Inside a robot wrist's long neck, a 30 mm hollow shaft drives a bevel gear at up to 2,420 rpm. This part carries the shaft's two front bearings.

All lengths run forward from the neck's rear face.

- Bearings: 6006 (30 x 55 x 13), occupying 8 to 21 and 219 to 232 mm.
- A lip seal 30 x 55 x 7 sits behind the rear bearing.
- The neck offers a recess 101 mm across and 8 deep, then a 70 mm bore to 45 mm. From there it is rough-cast and widens, to at least 74 mm across further in.
- A gearbox face closes the recess and clamps whatever fills it.
- The gear loads the front bearing with up to 1.2 kN; its mesh should move by no more than a few hundredths of a millimetre.
- Greased; 60 a year.

Only the first 45 mm of the neck is machined, so the front bearing has to be held out on a tube. I turn it from C45, because steel is three times as stiff as aluminium and the deflection matters.

Beyond its seat the tube is 66 mm outside and 50 inside, with a second moment of 625,000 mm⁴. The seat has 0.04 mm of play in the neck's bore, so it is the clamped flange that holds the tube. With 1.2 kN at 218 mm from the flange it bends 1,200 x 218³ / (3 x 210,000 x 625,000) = 0.032 mm, which the gear mesh tolerates.

The seat is 69.96 mm across up to 50 mm; the tube then steps down, so it slides in easily and clears the rough casting. A flange 100 mm across fills the recess and is clamped by the gearbox, so no screws are needed. Were it only as thick as the recess is deep, nothing would ensure the grip: a gap of 0.05 mm would let the front bearing swing 0.05 / 100 x 218 = 0.11 mm each way, too much for the mesh. So the flange is turned 8.1 mm thick, and its rear face is then ground until it stands 0.01 to 0.02 mm proud of its own neck's recess. The model shows it ground, 8.015 mm thick.

Each end is bored for its bearing, and the rear one 21 mm deep to take the seal as well. This needs two chuckings, so the second must run true to the first.

The model, in CadQuery:

```python
"""Bearing cartridge."""

import cadquery as cq

PLAY = 0.04  # off the diameter of a spigot
LEAD_IN = 0.5
FOREARM = 1220
BEARINGS = {"6006": (30, 55, 13)}  # bore, outside, width
LIP_SEALS = {30: (55, 7)}  # DIN 3760, by the shaft: outside, width
BEARING_FIT = 0.012  # the interference of a bearing's ring


def bearing_seat(name):
    """Bored to N7."""
    return BEARINGS[name][1] - BEARING_FIT


ARM_FRONT = 900
CARTRIDGE_D, CARTRIDGE_FLANGE, CARTRIDGE_FRONT = 70, (100, 8), -88  # carries the middle shaft in the wrist's neck
CARTRIDGE_PROUD = 0.015  # its flange stands so far out of the neck's recess, for the gearbox to clamp it; turned 0.1 over the recess's depth, then ground to its own neck
WRIST_BACK = ARM_FRONT - FOREARM

_r, _front = (CARTRIDGE_D - PLAY) / 2, CARTRIDGE_FRONT - WRIST_BACK
_seat, _deep = bearing_seat("6006") / 2, BEARINGS["6006"][2]
_rear = LIP_SEALS[30][1] + 1 + _deep
CARTRIDGE = [(CARTRIDGE_FLANGE[0] / 2, -CARTRIDGE_PROUD), (CARTRIDGE_FLANGE[0] / 2, CARTRIDGE_FLANGE[1]), (_r, CARTRIDGE_FLANGE[1]), (_r, 50), (_r - 2, 54), (_r - 2, _front - 1), (_r - 3, _front),
             (_seat + LEAD_IN, _front), (_seat, _front - LEAD_IN), (_seat, _front - _deep), (25, _front - _deep), (25, _rear), (_seat, _rear), (_seat, LEAD_IN), (_seat + LEAD_IN, -CARTRIDGE_PROUD)]

result = cq.Workplane("XZ").polyline(CARTRIDGE).close().revolve(360, (0, 0), (0, 1))
```
